I'd like a stiffener for a sliding bearing plate, welded across its outer face.

The plate is steel, 10 thick, 160 wide and 320 high. It carries one end of a conveyor shaft in a fruit machine, and slides up and down to tension the belt. Two columns of bolts, 116 apart, hold it; the stiffener is to keep it flat across its width between them. Each plate takes about 0.5 kN of belt pull.

Measured down from the shaft's axis (up on the lower of the three plates, which is mounted upside down), the band from 70 to 180 is free of bolts, washers and bearing over the plate's full width. On one of the plates a cable conduit passes about 10 mm off the outer face, so stay below that. We want one piece that fits all three plates of a machine, which makes 90 a year.

The conduit decides the height. A bar standing on edge would stiffen more, but only 10 mm is free. I lay a 12 x 6 flat bar on its broad side, so it stands out 6 and leaves about 4 to the conduit.

Over its own 12 mm, plate and bar together are 16 thick instead of 10. Stiffness grows with the cube, so that strip becomes about four times as stiff.

It is 150 long, which spans both columns of bolts and stops 5 short of each edge of the plate, where the weld can run round its ends. It is sawn from S235 bar, with no holes and no hand, so the same piece suits every plate. It is zinc plated together with its plate.

CAD program (build123d, mm):

```python
"""Take-up rib. The origin is the middle of one end, not the shaft's axis, which lies 85 up z; x runs along the bar, y through its 6 and z across its 12."""

import math
from collections import namedtuple
from build123d import *

X, Y, Z = Vector(1, 0, 0), Vector(0, 1, 0), Vector(0, 0, 1)
ON_END = (Align.CENTER, Align.CENTER, Align.MIN)
CUT = Mode.SUBTRACT
SIDES = (-1, 1)  # left, right
CLEAR = {4: 4.5, 5: 5.5, 6: 6.6, 8: 9, 10: 11, 12: 13.5, 14: 15.5, 16: 18}  # ISO 273 clearance holes
NUT_HOLE = {5: 7, 6: 8, 10: 12.5, 14: 16.8}  # for the centring collars of DIN 929 weld nuts


def sin(degrees):
    return math.sin(math.radians(degrees))


def cos(degrees):
    return math.cos(math.radians(degrees))


PIVOT_Y = 2930
LEFT_STATION = -21.5
BEAM, WALL = 50, 3  # square tube
BASE_Z = 110  # the beams' middle
BASE_TOP, BASE_UNDER = BASE_Z + BEAM / 2, BASE_Z - BEAM / 2
FRONT_BEAM_Y, FRONT_BEAM_X = 1045, 1294
TONGUE_Y, REAR_BEAM_X, PIVOT_SPAN = -20, 330, 200
SPLAY = 29  # the side beams to the middle line
FEET = [(0, 20), *[(s * 1130, FRONT_BEAM_Y) for s in SIDES], *[(s * 270, PIVOT_Y + PIVOT_SPAN / 2) for s in SIDES], (0, 1180)]
PLATE_T = 8
TRACK_R = 1800
TRACK_T = 15
TRACK_TOP = 657.5
POST_ANGLES = (-19, 0, 19)
CAP_T = 10
END_POST_TOP, BUFFER_Z = 700, 680
NOSE_Z = (70, 185)
NOSE_BOLTS = (110, 350)
CABINET_Z = 170
UPRIGHT_TOP = 690
CABINET_BOLTS = (80, 480)
TUBE = 40
FRAME_X = 235  # middle of rails, posts and front struts
FRAME_IN = FRAME_X - TUBE / 2
PIVOT_TUBE = 80
PIVOT_Z = (210, 315)
BOOM_FROM, BOOM_TO, BOOM_W, BOOM_H, BOOM_WALL = Vector(0, -PIVOT_TUBE / 2, 262), Vector(0, -1615, 1185), 50, 80, 6
REAR_TIE, TIE_END_T, STRUT_HEAD_Y = (60, 120, 5), 5, -1651
RAIL_FROM, RAIL_TO = (-1510, 1160), (-2100, 1313)
POST_Y, POST_D, POST_Z = -2130, 60, (1285, 1846)
CROSSBAR_Y, CROSSBAR_Z, CROSSBAR_X = -1780, 817, 449
STRUT_TOP_Y = -2065
LEG = 25
LEG_X = 167.5
LEG_ON_BOOM = 250
WHEEL_ANGLE = 12
WHEEL_D = 125
WHEEL_Z = TRACK_TOP + WHEEL_D / 2
FORK = (140, 80)
FORK_WALL = 6
FORK_UNDER = 664
BUFFER_H = 20
FORK_TOP = CROSSBAR_Z - TUBE / 2 - PLATE_T
BRACKET_Z = 1582.5
BRACKET_BOLTS = (-155, 0, 155)
BOOM_CLIPS = [(820, 4), (1330, 4)]
WINCH_D = 51
WINCH_WALL = 4
WINCH_L = 270
WINCH_GEAR_X = -305
WINCH_Z = 1028
BELT_W = 250
CLAMP_BAR, CLAMP_L, CLAMP_SCREWS = (4, 20), 240, [50 * k for k in range(-2, 3)]  # screws the end of the lifting curtain to the winch tube, under two dead turns
CURTAIN_SLOPE = 21
WINCH_GUARD_R = 48
HANGER = (20, 35)
HANGER_TAPS = (-10, 10)
GUARD_PIN_D, GUARD_PIN_L, GUARD_PIN_OUT, GUARD_PIN_X = 3, 12, 3, 6  # one in each hanger locates the guard, by a hole and a slot
FEED_SLOPE = 18
TAIL = (225, 843)
FEED_DRUM_D = 88.9
FEED_DRUM_WALL = 3.2
LAGGING_T = 3.2  # rubber on the tail drum, which drives
SIDE_H = 150
LEG_PLATE_T = 6
COLUMN_X = 155
COLUMN_T = 5
COLUMN_IN = COLUMN_X - COLUMN_T
TIE = 16
TIE_SCREWS = (-90, 90)
CAP_STRUT_W = 36
CAP_STRUT_SCREWS = (-10, 10)
FINGER_DRUM_D = 120
FINGER_DRUM_WALL = 2
FINGER_DRUM_L = BELT_W + 3
TAKE_UP_W = 160
TAKE_UP_RIB = (6, 12)
JACK_BOLTS = (-17, 17)
JACK_BLOCK = (16, 50, 20)
STOP_BLOCK = (35, 20, 27)
STOP_SCREWS = (-10, 10)
STOP_BUFFER_X = 17
STOP_PAD = (20, 20, 30)
CROSS_TUBE_D = 38
BAR_T = 16
BAR_Z = (-6, 44)
CURTAIN_BOLTS = [(40 * k - 100, 19) for k in range(6)]
CASE_DEEP = 32
SHEET_R = (110, 340)
ROD_D = 12
SHEET_HUB_D = 90
ROD_DEEP = 22
DESK_LUG_L = 30
Unit = namedtuple("Unit", "bore length width bolts hole flange hub seat middle short ring rim bolt grub")  # insert bearing units
UCFL204 = Unit(20, 113, 60, 90, 12, 12, 25.5, 47, 15, 12.7, 31, 28.2, 10, 6)
UCP205 = Unit(25, 140, 38, 105, 13, 15, 36.5, 52, 0, 14.3, 34.1, 33.7, 10, 6)
WormBox = namedtuple("WormBox", "centres half top side face sleeve flange bore key circle screw worm")  # NMRV pattern
BOX_50 = WormBox(50, 60, 84, 42.5, 43.5, 46, 80, 25, 8, 85, 8, 24)
LIFT_ARM = 85
SPACERS = {"Torque spacer": 56, "Tail spacer": 86}  # between a torque arm and its plate
LIFT_BOSS = (20, 28)  # welded through the left rear strut


def spot(frame, point):
    return (frame * Pos(*point)).position


def along(frame, way):
    return spot(frame, way) - frame.position


def seat(point, z, x=None):
    """A place at a point, with its z and x axes as given."""
    return Plane(tuple(point), x_dir=x, z_dir=z).location


PIVOT = Pos(0, PIVOT_Y, 0)
FEED_ON_SWING = Pos(0, *TAIL) * Rot(-FEED_SLOPE, 0, 0)


def on_track(angle):
    """The track's middle at an angle about the kingpin, with y toward the kingpin."""
    return Rot(0, 0, angle) * Pos(0, -TRACK_R, 0)


STOP_X = FORK[0] / 2 + BUFFER_H
END_ANGLE = WHEEL_ANGLE - LEFT_STATION
END_POST = spot(PIVOT * on_track(END_ANGLE), (STOP_X + BEAM / 2, 0, 0))
SPLAY_WAY = Vector(-sin(SPLAY), cos(SPLAY), 0)
KNEE = END_POST - SPLAY_WAY * 45 + Z * BASE_Z  # where tie and side beam meet
BOOM_WAY = (BOOM_TO - BOOM_FROM).normalized()
BOOM_UP = BOOM_WAY.cross(X)
RAIL_WAY = Vector(0, RAIL_TO[0] - RAIL_FROM[0], RAIL_TO[1] - RAIL_FROM[1]).normalized()
RAIL_UP = RAIL_WAY.cross(X)


def on_boom(distance, up=0, x=0):
    return BOOM_FROM + BOOM_WAY * distance + BOOM_UP * up + X * x


def rail_z(y, above=0):
    """Height of the side rail's middle line at y, or of a line that far above it."""
    return RAIL_FROM[1] + (y - RAIL_FROM[0]) * RAIL_WAY.Z / RAIL_WAY.Y + above / RAIL_UP.Z


STRUT_X, REAR_TIE_X, REAR_TIE_Y = FRAME_IN - TUBE / 2, FRAME_IN - TIE_END_T, BOOM_TO.Y - REAR_TIE[0] / 2
STRUT_FOOT, STRUT_HEAD = Vector(0, CROSSBAR_Y, CROSSBAR_Z + TUBE / 2), Vector(0, STRUT_HEAD_Y, BOOM_TO.Z - REAR_TIE[1] / 2)
STRUT_WAY = (STRUT_HEAD - STRUT_FOOT).normalized()
STRUT_BACK = STRUT_WAY.cross(X)
WINCH_STANDOFF = TUBE / 2 + UCP205.hub
WINCH_ON_STRUT = STRUT_FOOT + STRUT_WAY * round((WINCH_Z - STRUT_BACK.Z * WINCH_STANDOFF - STRUT_FOOT.Z) / STRUT_WAY.Z)
WINCH = WINCH_ON_STRUT + STRUT_BACK * WINCH_STANDOFF
LIFT_EYE = WINCH_ON_STRUT - STRUT_WAY * LIFT_ARM
WINCH_GUARD = Pos(WINCH) * Rot(-CURTAIN_SLOPE, 0, 0)
HANGER_HEAD = Vector(0, REAR_TIE_Y, STRUT_HEAD.Z)
HANGER_Y = spot(WINCH_GUARD.inverse(), HANGER_HEAD).Y
LEG_FOOT = on_boom(LEG_ON_BOOM, BOOM_H / 2 + TUBE)
FEED_UP = along(FEED_ON_SWING, Z)
LEG_HEAD = LEG_FOOT + BOOM_UP * ((spot(FEED_ON_SWING, (0, 0, -SIDE_H / 2 - LEG_PLATE_T)) - LEG_FOOT).dot(FEED_UP) / BOOM_UP.dot(FEED_UP))
ROD_L = SHEET_R[1] - SHEET_HUB_D / 2 + ROD_DEEP


def boss(d, points, way, length, mode=Mode.ADD):
    with Locations(*[seat(point, way) for point in points]):
        Cylinder(d / 2, length, align=ON_END, mode=mode)


def holes(d, points, way, depth):
    boss(d, points, way, depth, CUT)


def both(half):
    return -half, half


def at_x(x):
    return Plane.YZ.offset(x)


Section = namedtuple("Section", "w h wall round_edged", defaults=[False])  # h = 0: round; wall = 0: solid
Member = namedtuple("Member", "section length cuts holes place")


def member(section, start, end, up=Z, cuts=(None, None), drilled=()):
    """A sawn length between two points. cuts: the normal of each end that isn't square; drilled: (diameter, mouth, direction, depth). Its own x runs along it from the start."""
    start, end = Vector(start), Vector(end)
    way = (end - start).normalized()
    place = seat(start, up - way * up.dot(way), way)
    own = place.inverse()
    return Member(Section(*section), (end - start).length, [along(own, normal or way) for normal in cuts], [(d, spot(own, mouth), along(own, into), depth) for d, mouth, into, depth in drilled], place)


def cut_length(section, length, *drilled):
    return member(section, (0, 0, 0), (length, 0, 0), drilled=drilled)


def tube_corner(section):
    return 2 * section.wall


def stud_hole(x, y):
    return CLEAR[16], (x, y, BASE_UNDER), Z, WALL + 1


def end_taps(size, length, depth, y=0):
    return (size, (0, y, 0), X, depth), (size, (length, y, 0), -X, depth)


def side_beam_at(y):
    return KNEE + SPLAY_WAY * ((y - KNEE.Y) / SPLAY_WAY.Y)


SQUARE_50, SQUARE_40 = (BEAM, BEAM, WALL), (TUBE, TUBE, WALL)
BEHIND_FRONT_BEAM, TRACK_BEAM_Y = FRONT_BEAM_Y + BEAM / 2, PIVOT_Y - TRACK_R * cos(POST_ANGLES[-1])
PIVOT_BEAM_Y, REAR_BEAM_Y = PIVOT_Y - PIVOT_SPAN / 2, PIVOT_Y + PIVOT_SPAN / 2
PIVOT_BEAM_X = side_beam_at(PIVOT_BEAM_Y).X - BEAM / 2 / cos(SPLAY)
TRACK_UNDER = TRACK_TOP - TRACK_T
FORK_BOLTS = both(UCFL204.bolts / 2)
GUIDE_BOLT_Y = POST_Y + 5
SLEEVE = {8: 14, 10: 16}  # welded into a tube, round a bolt of that size
SLEEVE_HOLE = {size: d + 0.2 for size, d in SLEEVE.items()}
WINCH_BOLT_HOLES = [(SLEEVE_HOLE[10], WINCH_ON_STRUT + STRUT_WAY * a + STRUT_BACK * (TUBE / 2), -STRUT_BACK, TUBE) for a in both(UCP205.bolts / 2)]
MEMBERS = {
    "Front beam": member(SQUARE_50, (-FRONT_BEAM_X, FRONT_BEAM_Y, BASE_Z), (FRONT_BEAM_X, FRONT_BEAM_Y, BASE_Z), drilled=[stud_hole(*foot) for foot in FEET[1:3]]),
    "Tongue": member(SQUARE_50, (0, TONGUE_Y, BASE_Z), (0, FRONT_BEAM_Y - BEAM / 2, BASE_Z), drilled=[stud_hole(*FEET[0]), *[(SLEEVE_HOLE[8], (0, y, BASE_TOP), -Z, BEAM) for y in NOSE_BOLTS]]),
    "Spine": member(SQUARE_50, (0, BEHIND_FRONT_BEAM, BASE_Z), (0, PIVOT_BEAM_Y - BEAM / 2, BASE_Z), drilled=[stud_hole(*FEET[5])]),
    "Tie": member(SQUARE_50, (KNEE.X, BEHIND_FRONT_BEAM, BASE_Z), KNEE, cuts=(None, Y + SPLAY_WAY)),
    "Side beam": member(SQUARE_50, KNEE, side_beam_at(REAR_BEAM_Y - BEAM / 2), cuts=(Y + SPLAY_WAY, Y)),
    "Track beam": member(SQUARE_50, (BEAM / 2, TRACK_BEAM_Y, BASE_Z), (KNEE.X - BEAM / 2, TRACK_BEAM_Y, BASE_Z)),
    "Pivot beam": member(SQUARE_50, (-PIVOT_BEAM_X, PIVOT_BEAM_Y, BASE_Z), (PIVOT_BEAM_X, PIVOT_BEAM_Y, BASE_Z), cuts=[Vector(s * cos(SPLAY), sin(SPLAY), 0) for s in SIDES]),
    "Rear beam": member(SQUARE_50, (-REAR_BEAM_X, REAR_BEAM_Y, BASE_Z), (REAR_BEAM_X, REAR_BEAM_Y, BASE_Z), drilled=[stud_hole(*foot) for foot in FEET[3:5]]),
    "Track post": member(SQUARE_50, (0, 0, BASE_TOP), (0, 0, TRACK_UNDER - CAP_T), up=Y),
    "End post": member(SQUARE_50, (0, 0, BASE_TOP), (0, 0, END_POST_TOP), up=Y),
    "Upright": member(SQUARE_50, (0, 0, BASE_TOP), (0, 0, UPRIGHT_TOP), up=Y, drilled=[(SLEEVE_HOLE[8], (0, BEAM / 2, CABINET_Z + z), -Y, BEAM) for z in CABINET_BOLTS]),
    "Nose spacer": cut_length((20, 0, 5), NOSE_Z[1] - BASE_TOP),
    "Pivot tube": member((PIVOT_TUBE, PIVOT_TUBE, 4), (0, 0, PIVOT_Z[0]), (0, 0, PIVOT_Z[1]), up=Y),
    "Boom": member((BOOM_W, BOOM_H, BOOM_WALL), BOOM_FROM, BOOM_TO, cuts=(Y, Y), drilled=[(5, on_boom(*screw, BOOM_W / 2), -X, BOOM_WALL + 1) for screw in BOOM_CLIPS]),
    "Rear tie": member(REAR_TIE, (-REAR_TIE_X, REAR_TIE_Y, BOOM_TO.Z), (REAR_TIE_X, REAR_TIE_Y, BOOM_TO.Z)),
    "Side rail": member(SQUARE_40, (0, *RAIL_FROM), (0, *RAIL_TO), cuts=(None, Y)),
    "Guide post": member((TUBE, POST_D, WALL), (0, POST_Y, POST_Z[0]), (0, POST_Y, POST_Z[1]), up=Y, drilled=[(SLEEVE_HOLE[8], (TUBE / 2, GUIDE_BOLT_Y, BRACKET_Z + z), -X, TUBE) for z in BRACKET_BOLTS]),
    "Cross tie": cut_length(SQUARE_40, 2 * FRAME_IN),
    "Crossbar": member((BEAM, TUBE, WALL), (-CROSSBAR_X, CROSSBAR_Y, CROSSBAR_Z), (CROSSBAR_X, CROSSBAR_Y, CROSSBAR_Z), cuts=[Vector(s, 0, 1) for s in SIDES]),
    "Front strut": member(SQUARE_40, STRUT_FOOT, (0, STRUT_TOP_Y, rail_z(STRUT_TOP_Y, -TUBE / 2)), cuts=(Z, RAIL_UP)),
    "Rear strut": member(SQUARE_40, STRUT_FOOT, STRUT_HEAD, cuts=(Z, Z), drilled=WINCH_BOLT_HOLES),
    "Torque strut": member(SQUARE_40, STRUT_FOOT, STRUT_HEAD, cuts=(Z, Z), drilled=[(LIFT_BOSS[0] + 0.2, LIFT_EYE + X * (TUBE / 2), -X, TUBE), *WINCH_BOLT_HOLES]),
    "Leg bar": cut_length(SQUARE_40, 2 * LEG_X + LEG),
    "Leg": member((LEG, LEG, 2), LEG_FOOT, LEG_HEAD, cuts=(None, FEED_UP)),
    "Rung": cut_length((15, 15, 1.5), 2 * LEG_X - LEG),

    "Wheel fork": member((*FORK, FORK_WALL), (0, 0, FORK_UNDER), (0, 0, FORK_TOP), up=Y, drilled=[
        (24, (0, FORK[1] / 2, WHEEL_Z), -Y, FORK[1]), (6, (FORK[0] / 2, 0, BUFFER_Z), -X, FORK_WALL + 1),
        *[(NUT_HOLE[10], (x, s * FORK[1] / 2, WHEEL_Z), -Y * s, FORK_WALL + 1) for x in FORK_BOLTS for s in SIDES]]),
    "Beam sleeve": cut_length((SLEEVE[8], 0, 2.5), BEAM),
    "Post sleeve": cut_length((SLEEVE[8], 0, 2.5), TUBE),
    "Strut sleeve": cut_length((SLEEVE[10], 0, 2.5), TUBE),
    **{name: cut_length((18, 0, 4.5), length) for name, length in SPACERS.items()},
    "Winch sleeve": cut_length((32, 0, 3.3), -WINCH_GEAR_X - BOX_50.sleeve - STRUT_X - UCP205.ring + UCP205.short),
    "Winch tube": cut_length((WINCH_D, 0, WINCH_WALL), WINCH_L, *[(5, (WINCH_L / 2 + x, 0, WINCH_D / 2), -Z, WINCH_WALL + 1) for x in CLAMP_SCREWS]),
    "Clamp bar": cut_length((*CLAMP_BAR, 0, True), CLAMP_L),
    "Guard hanger": member((*HANGER, 0), spot(WINCH_GUARD, (0, HANGER_Y, WINCH_GUARD_R)), HANGER_HEAD, cuts=(None, Z), drilled=[
        (GUARD_PIN_D, spot(WINCH_GUARD, (GUARD_PIN_X, HANGER_Y, WINCH_GUARD_R)), along(WINCH_GUARD, Z), GUARD_PIN_L - GUARD_PIN_OUT),
        *[(6, spot(WINCH_GUARD, (0, HANGER_Y + y, WINCH_GUARD_R)), along(WINCH_GUARD, Z), 20) for y in HANGER_TAPS]]),
    "Feed drum tube": cut_length((FEED_DRUM_D, 0, FEED_DRUM_WALL), BELT_W),
    "Tail drum tube": cut_length((FEED_DRUM_D - 2 * LAGGING_T, 0, FEED_DRUM_WALL), BELT_W),
    "Finger drum tube": cut_length((FINGER_DRUM_D, 0, FINGER_DRUM_WALL), FINGER_DRUM_L),
    "Cross tube": cut_length((CROSS_TUBE_D, 0, 2), 2 * COLUMN_X - 0.6),
    "Curtain bar": cut_length((BAR_T, BAR_Z[1] - BAR_Z[0], 0, True), 2 * COLUMN_IN, *[(6, (COLUMN_IN + x, BAR_T / 2, z - sum(BAR_Z) / 2), -Y, BAR_T) for x, z in CURTAIN_BOLTS]),
    "Cap tie": cut_length((TIE, TIE, 0), 2 * COLUMN_IN, *end_taps(6, 2 * COLUMN_IN, 20), *[(6, (COLUMN_IN + x, 0, TIE / 2), -Z, TIE) for x in TIE_SCREWS]),
    "Cap strut": cut_length((CAP_STRUT_W, TIE, 0), 2 * COLUMN_IN, *[tap for y in CAP_STRUT_SCREWS for tap in end_taps(6, 2 * COLUMN_IN, 20, y)]),
    "Desk lug": cut_length((TIE, TIE, 0), DESK_LUG_L, (5, (0, 0, 0), X, DESK_LUG_L)),
    "Jack block": member((JACK_BLOCK[0], JACK_BLOCK[2], 0), (0, -JACK_BLOCK[1] / 2, 0), (0, JACK_BLOCK[1] / 2, 0), drilled=[(8, (0, 0, JACK_BLOCK[2] / 2), -Z, JACK_BLOCK[2]), *[(CLEAR[6], (JACK_BLOCK[0] / 2, y, 0), -X, JACK_BLOCK[0]) for y in JACK_BOLTS]]),
    "Take-up rib": cut_length((*TAKE_UP_RIB, 0), TAKE_UP_W - 10),
    "Lift stop": cut_length((*STOP_BLOCK[:2], 0), STOP_BLOCK[2], (6, (STOP_BUFFER_X, 0, STOP_BLOCK[1] / 2), -Z, STOP_BLOCK[1]), *[(CLEAR[8], (0, y, 0), X, STOP_BLOCK[2]) for y in STOP_SCREWS]),
    "Stop pad": cut_length((*STOP_PAD[:2], 0), STOP_PAD[2]),
    "Case spacer": cut_length((12, 0, 2.5), CASE_DEEP),
    "Sheet rod": cut_length((ROD_D, 0, 0), ROD_L, end_taps(6, ROD_L, 18)[1])}
name = "Take-up rib"

section, length, cuts, drilled, _ = MEMBERS[name]
over = 2 * max(section.w, section.h)
with BuildPart() as part:
    with BuildSketch(at_x(-over)):
        if not section.h:
            Circle(section.w / 2)
            if section.wall:
                Circle(section.w / 2 - section.wall, mode=CUT)
        elif section.wall:
            RectangleRounded(section.w, section.h, tube_corner(section))
            RectangleRounded(section.w - 2 * section.wall, section.h - 2 * section.wall, section.wall, mode=CUT)
        elif section.round_edged:
            SlotOverall(section.h, section.w, rotation=90)
        else:
            Rectangle(section.w, section.h)
    extrude(amount=length + 2 * over)
    for x, normal, way in zip((0, length), cuts, (1, -1)):
        split(bisect_by=Plane((x, 0, 0), z_dir=normal * math.copysign(1, way * normal.X)))
    for d, mouth, into, depth in drilled:
        holes(d, [mouth], into, depth)

result = part.part
```
